A bought screw feeder stands on the deck of an assembly robot and offers screws at one point. No axis of the robot moves the pick-up tool fore and aft, so the feeder itself must be set to it, by up to 2.5 mm either way. This part goes between feeder and deck. Datum: middle of the feeder's front edge, y rearward.

- Feeder: 128 x 217 mm, 2.6 kg, M4 threads in its base at x = ±48, y = 23.5 and 193.5.
- Two end stops, 51 x 7 mm, stand against the feeder's front and rear, each with M3 threads at x = ±17 in the middle of its 7 mm.
- Deck: flat, with M4 screws from above at x = ±69.5, y = 18.5 and 198.5.
- Work tables pass on both sides at x = ±85.
- The feeder vibrates in use. 300 a year.

The feeder's own screws enter from below, while the deck's screws must be reached from above with the feeder in place. The plate is therefore wider than the feeder: 150 mm against 128 mm. That leaves 10 mm to the passing tables.

It is milled from 10 mm 6061 and left bare. All screws for feeder and stops sit in counterbores underneath, so that the plate lies flat on the deck. The M4 heads sink 4.5 mm and clamp through the other 5.5 mm.

The four deck holes are slots, 4.5 mm wide and 9.5 mm long, running fore and aft. They give the 5 mm of adjustment and hold the plate's direction while it is moved. Tightening four screws then locks it against vibration.

At 233 mm long, it reaches 1 mm beyond both stops. Outer corners have a 3 mm radius.

The part in FreeCAD (millimetres):

```python
"""Presenter plate."""

import FreeCAD as App
import Part
from FreeCAD import Vector


def grid(wide, long, u=0, v=0):
    """The four corners of a hole pattern about (u, v)."""
    return [(u + a * wide / 2, v + b * long / 2) for b in (-1, 1) for a in (-1, 1)]


CLEAR = {3: 3.4, 4: 4.5}
COUNTERBORE = {3: 6.5, 4: 8}
PRESENTER_SIZE = (128, 217, 147)
PRESENTER_HOLES = grid(96, 170, 0, PRESENTER_SIZE[1] / 2)
PLINTH_W, PLINTH_T, PLINTH_HOLES = 150, 10, grid(139, 180, 0, PRESENTER_SIZE[1] / 2)
PLINTH_TRAVEL = 5  # sets the pickup under the nozzle, which no axis moves in y
FENCE_SIZE, FENCE_HOLES = (51, 7, 20), (-17, 17)


def drill(points, d, depth):
    return [Part.makeCylinder(d / 2, depth, Vector(x, y, 0)) for x, y in points]


def counterbore(points, m, depth):
    return drill(points, CLEAR[m], depth) + drill(points, COUNTERBORE[m], m + 0.5)


def window(points, wide, long, depth):
    r = wide / 2
    h = long / 2 - r
    slots = []
    for x, y in points:
        a, b = Vector(x + r, y - h, 0), Vector(x + r, y + h, 0)
        c, d = Vector(x - r, y + h, 0), Vector(x - r, y - h, 0)
        wire = Part.Wire([
            Part.LineSegment(a, b).toShape(),
            Part.Arc(b, Vector(x, y + h + r, 0), c).toShape(),
            Part.LineSegment(c, d).toShape(),
            Part.Arc(d, Vector(x, y - h - r, 0), a).toShape(),
        ])
        slots.append(Part.Face(wire).extrude(Vector(0, 0, depth)))
    return slots


FENCE_YS = (-FENCE_SIZE[1] / 2, PRESENTER_SIZE[1] + FENCE_SIZE[1] / 2)


def make_presenter_plate():
    long = PRESENTER_SIZE[1] + 2 * FENCE_SIZE[1] + 2
    corner = Vector(-PLINTH_W / 2, (PRESENTER_SIZE[1] - long) / 2, 0)
    plate = Part.makeBox(PLINTH_W, long, PLINTH_T, corner)
    plate = plate.makeFillet(3, [e for e in plate.Edges if e.BoundBox.ZLength > PLINTH_T / 2])
    holes = window(PLINTH_HOLES, CLEAR[4], CLEAR[4] + PLINTH_TRAVEL, PLINTH_T)
    holes += counterbore(PRESENTER_HOLES, 4, PLINTH_T)
    holes += counterbore([(x, y) for y in FENCE_YS for x in FENCE_HOLES], 3, PLINTH_T)
    return plate.cut(holes).removeSplitter()


result = make_presenter_plate()
Part.show(result)
```
